Fitters set a robot's zero with a pin that enters a reamed 6 mm hole in a round cast wall. Between services that hole has to stay clean. Please design its cover.

It is used at two places on each robot, so 300 a year. The walls curve to radii of 203.8 and 197.4 mm, and one part must serve both. With the hole as datum, two M3 threads lie 28 mm to either side of it along the curve, square to the wall. Button-head screws are used.

The cover carries no load, but it comes off at every zeroing and will meet coolant, dust and gloves.

A strip of 1 mm stainless sheet is enough. Type 304 needs no paint, which would chip each time the cover comes off. It is cut by laser and rolled.

I roll it to an inner radius of 204. On the 203.8 wall it lies practically flat. On the 197.4 wall its ends would stand off by about 36² / 2 × (1/197.4 − 1/204) = 0.1 mm, and the screws pull that down. One part therefore fits both places.

The strip is 72 long and 14 wide. Its 3.4 mm holes are 56 apart along the curve, which leaves 8 mm from each hole's centre to the end. The 6 mm hole in the middle is covered by 4 mm on either side. Corners are rounded to 3 mm, so that they do not catch gloves.

The part in build123d (millimetres):

```python
"""Large gauge cover."""

import math
from collections import namedtuple
from functools import cache
from build123d import *

LEAD = 0.8  # lead-in of pilots and seats
CUTTER_R = 11  # corners of milled pads
Thread = namedtuple("Thread", "pitch core clear head key")
METRIC = {3: Thread(0.5, 2.5, 3.4, 5.5, 2.5), 4: Thread(0.7, 3.3, 4.5, 7, 3), 5: Thread(0.8, 4.2, 5.5, 8.5, 4), 6: Thread(1, 5, 6.6, 10, 5), 8: Thread(1.25, 6.8, 9, 13, 6),
          10: Thread(1.5, 8.5, 11, 16, 8), 12: Thread(1.75, 10.2, 13.5, 18, 10), 16: Thread(2, 14, 17.5, 24, 14)}
SKIRT_TOP_R = 201
GAUGE_COVER, GAUGE_COVER_T, GAUGE_COVER_CORNER, GAUGE_COVER_PITCH = (72, 14), 1, 3, 56  # length and width, thickness, corner radius, distance between the screws along the curve
Recess = namedtuple("Recess", "label plane d depth over bare island fit at lead", defaults=(0, 0, 0, 0, False, (0, 0), LEAD))
Pad = namedtuple("Pad", "label plane size depth over at", defaults=(0, 0, (0, 0)))
Holes = namedtuple("Holes", "label plane points d depth kind over pitch", defaults=("drill", 0, 0))  # kind: drill, tap, ream or flat


def outline(*points):
    """A polygon; a third number rounds that corner."""
    with BuildSketch() as shape:
        Polygon(*[p[:2] for p in points], align=None)
        for x, y, *radius in points:
            if radius:
                fillet(shape.vertices().sort_by_distance((x, y, 0))[0], radius[0])
    return shape.sketch if shape.face().normal_at().Z > 0 else Sketch([-shape.face()])


def turned(*profile):
    """The solid that a profile of (r, z) sweeps about z."""
    with BuildPart() as body:
        revolve(Plane.XZ * outline(*profile), Axis.Z)
    return body.part


def tap_drill(holes):
    """Diameter and depth of the hole that is drilled before the tap or the reamer."""
    if holes.kind == "ream":
        return round(holes.d) - 0.2, holes.depth + 0.5
    pitch = holes.pitch or METRIC[holes.d].pitch
    return math.ceil(10 * (holes.d - pitch) - 0.1) / 10 if holes.pitch else METRIC[holes.d].core, holes.depth + 2.5 * pitch


def cutter(cut):
    """What one recess, pad or hole takes away, about its own middle."""
    if isinstance(cut, Pad):
        with BuildPart() as pad:
            with BuildSketch(Plane.XY.offset(-cut.depth)):
                RectangleRounded(*cut.size, CUTTER_R)
            extrude(amount=cut.depth + cut.over)
        return pad.part
    r = cut.d / 2
    if isinstance(cut, Recess):
        mouth = [(r, -cut.lead), (r + cut.lead, 0)] if cut.fit and cut.lead else [(r, cut.over)]
        return turned((cut.island / 2, -cut.depth), (r, -cut.depth), *mouth, (cut.island / 2, mouth[-1][1]))
    wall, (d, depth) = [(0, cut.over), (r, cut.over), (r, -cut.depth)], tap_drill(cut) if cut.kind in ("tap", "ream") else (cut.d, cut.depth)
    if d < cut.d:
        wall += [(d / 2, -cut.depth), (d / 2, -depth)]
    return turned(*wall, (0, -depth - (0 if cut.kind == "flat" else 0.3 * d)))


def machine(*cuts):
    """Takes the cuts out of the part that is being built."""
    tools = [cut.plane.location * Pos(*p) * tool for cut in cuts for tool in [cutter(cut)] for p in (cut.points if isinstance(cut, Holes) else [cut.at])]
    if tools:
        add(tools, mode=Mode.SUBTRACT)


def gauge_cover_screws(seat, r):
    """Where the two screws of a plate with this radius meet the casting."""
    turn = math.degrees(GAUGE_COVER_PITCH / (2 * r + GAUGE_COVER_T))
    return [Plane(seat.location * Pos(0, 0, -r) * Rot(0, side * turn, 0) * Pos(0, 0, r)) for side in (1, -1)]


LARGE_COVER_R = SKIRT_TOP_R + 3


def make_gauge_cover(r):
    """Rolled; the middle of its hollow face is the origin."""
    (length, width), t = GAUGE_COVER, GAUGE_COVER_T
    axis, arc = Axis((0, 0, -r), (0, 1, 0)), math.degrees(length / (r + t / 2))
    with BuildPart() as cover:
        revolve((Plane.YZ * outline((-width / 2, 0), (width / 2, 0), (width / 2, t), (-width / 2, t))).rotate(axis, -arc / 2), axis, arc)
        fillet(cover.edges().sort_by(SortBy.LENGTH)[:4], GAUGE_COVER_CORNER)
        machine(*[Holes("screw", plane.offset(t), [(0, 0)], METRIC[3].clear, 2 * t, "flat", t) for plane in gauge_cover_screws(Plane.XY, r)])
    return cover.part


@cache
def make_large_gauge_cover():
    return make_gauge_cover(LARGE_COVER_R)


result = make_large_gauge_cover()
```
